- Ties the upper ends of two guide rods on an air-driven press slide, and carries the rod that stops the stroke.
- Datum: midway between the guide rods.
- Guide rods: 12 mm, at (0, ±20), ends tapped M6, 17 mm deep.
- Stop rod: M8 threaded, at (−18, 0). It must stay parallel to the guide rods, as it runs through a 9.8 mm hole.
- It moves 125 mm past a cylinder, 30 mm across at (34, 0), and a position gauge, 23 mm across at (24, 36), and may touch neither.
- Load: 256 N through the stop rod at the end of each stroke.
- It travels at up to 600 mm/s, so every gram is accelerated.
- 12 a year.

The stop's 256 N acts 18 mm from the guide rods, so the yoke bends with 4.6 N m. A 13 mm thick plate of 6061 sees under 5 MPa at the rod holes; thickness is set by the joints, not by strength.

Each guide rod enters a 12.1 mm recess, 5 mm deep, which keeps the rods at their spacing. The remaining 8 mm lies under the head of an M6 screw into the rod's end. The stop rod is screwed through the full 13 mm, so the thread holds it square, and nuts can lock it on both faces.

In plan it is 38 × 60 mm, ending 10 mm to the cylinder's side of the rods. That clears the cylinder by 9 mm and the gauge by a little over 4. The corners beside the stop rod carry nothing and are cut off at a slant, which brings it to about 64 g. It is milled from a sawn block and anodised.

CAD program (CadQuery, mm):

```python
"""Rod yoke. The origin lies 18 mm from the brief's datum, toward the cylinder (+x); z = 0 is the underside, where the guide rods enter."""

import cadquery as cq

CLEAR = {3: 3.4, 4: 4.5, 5: 5.5, 6: 6.6, 8: 9, 10: 11}  # ISO 273 medium clearance holes
ROD_AT = [(-18, -20), (-18, 20)]
STOP_AT = (-36, 0)
ROD_D = 12
ROD_SEAT = 5
YOKE_T = 13

part = (
    cq.Workplane("XY")
    .polyline([(-46, -12), (-30, -30), (-8, -30), (-8, 30), (-30, 30), (-46, 12)])
    .close()
    .extrude(YOKE_T)
    .edges("|Z")
    .fillet(2)
)
part = part.pushPoints(ROD_AT).circle(CLEAR[6] / 2).cutBlind(YOKE_T)
part = part.pushPoints(ROD_AT).circle((ROD_D + 0.1) / 2).cutBlind(ROD_SEAT)
part = part.pushPoints([STOP_AT]).circle(8 / 2).cutBlind(YOKE_T)  # tapped, so that the stop rod stands square and in line

result = part
```
